A light cable screws onto the side of a surgical scope's sleeve. Design the post between the two, through which the light fibres run.

- Datum: the crown of the sleeve's round head, 20 mm across, with the post standing square on it.
- The head has a spot face 9.1 mm across and 1.2 mm deep, then an 8 mm hole through the rest of its 2 mm wall into a chamber. The post is silver-soldered there.
- Fibres: one loose hank of 14 mm², to fill about 70% of its way. It turns sharply into the chamber and must not chafe.
- Cable plug: 12 mm outside, with an M8 x 1 female thread that starts 4 mm inside its mouth. It stops on a shoulder 13 mm above the crown, and its light guide meets the fibres 26 mm above the crown.
- Steam at 134 °C.
- Quantity: five a year.

The fibres fix the bore: 14 mm² at 70% needs 20 mm², and a 5 mm hole has 19.6. At the chamber end it flares to 7 mm over the last millimetre, so the hank bends over a slope. A plain slope would still chafe it on the 135° edge at either end, so both are rounded to 0.5 mm. This widens the mouth to 7.4 mm and leaves a flat 0.24 mm wide round it. The edge of the head's hole stands up to 1.1 mm further in than the post and would chafe the hank too. The head's designer is asked to round it to 0.5 mm along the hole's sides after soldering, fading out where it comes level with the post. All three edges are polished after soldering, before the fibres go in.

Outside, the post is a stepped turning in 316 stainless, 28 mm long. A 7.9 mm spigot centres it in the hole and ends flush with the top of the chamber, which is round and 16 mm across, so that its wall lies 1.1 mm lower at the hole's sides. Above it, the 9 mm foot stands on the floor of the spot face. The solder thus has a shoulder and a ring to fill, with 0.05 mm all round.

A 13 mm collar, from 9 to 13 mm above the crown, is the plug's stop and slightly wider than the plug. From there the 8 mm nose runs up to 26 mm and carries the M8 x 1 thread, with about 0.9 mm of wall under its root. The thread ends at 14.5 mm and the plug's own starts at 17 mm, so the plug reaches the collar without a relief. The outside is polished for cleaning.

The part in build123d (millimetres):

```python
"""Light post. z = 0 is the crown of the sleeve's head. Its foot is sunk in a spot face and silver-soldered all round."""

from math import dist
from build123d import *

EDGE = 0.3  # lead-in of turned ends, bores and seats
SOLDER_GAP = 0.1
LIGHT_SPIGOT_D, LIGHT_SPIGOT_L, LIGHT_FOOT_D, LIGHT_COLLAR_D, LIGHT_NOSE_D, LIGHT_BORE, LIGHT_FLARE, LIGHT_L = 8, 2, 9, 13, 8, 5, 1, 26
LIGHT_SINK = 1.2  # the spot face under the light post's foot
LIGHT_ROUND = 0.5  # both ends of the flare, which the fibres bend over; polished after soldering


def section(outside, inside=(), edge=EDGE):
    """Half section of a round piece. Each row is (diameter, from z, to z), with a second diameter if it is a cone. Square outer corners are broken by edge."""
    corners = lambda rows: [p for d, a, b, *far in rows for p in ((d / 2, a), ((far or [d])[0] / 2, b))]
    points = corners(outside) + corners(inside or [(0, outside[0][1], outside[-1][2])])[::-1]
    points = [Vector(p) for k, p in enumerate(points) if dist(p, points[k - 1]) > 1e-6]
    broken = []
    for before, p, after in zip(points[-1:] + points, points, points[1:] + points[:1]):
        u, v = p - before, after - p
        if edge and p.X > 0 and min(u.length, v.length) > 2.2 * edge and u.normalized().cross(v.normalized()).Z > 0.99:
            broken += [p - u.normalized() * edge, p + v.normalized() * edge]
        else:
            broken.append(p)
    with BuildSketch(Plane.XZ) as half:
        Polygon(*broken, align=None)
    return half.sketch


def light_way(play=0.0):
    """Rows of the light post's bore, which flares toward the chamber."""
    return [(LIGHT_BORE + 2 * LIGHT_FLARE - play, -LIGHT_SPIGOT_L, LIGHT_FLARE - LIGHT_SPIGOT_L, LIGHT_BORE - play), (LIGHT_BORE - play, LIGHT_FLARE - LIGHT_SPIGOT_L, LIGHT_L)]


with BuildPart() as post:
    revolve(section([(LIGHT_SPIGOT_D - SOLDER_GAP, -LIGHT_SPIGOT_L, -LIGHT_SINK), (LIGHT_FOOT_D, -LIGHT_SINK, 9), (LIGHT_COLLAR_D, 9, 13), (LIGHT_NOSE_D, 13, LIGHT_L)], light_way()), Axis.Z)
    flare = post.faces().filter_by(GeomType.CONE).sort_by(Axis.Z)[0]
    fillet(flare.edges().filter_by(GeomType.CIRCLE), LIGHT_ROUND)

result = post.part
```
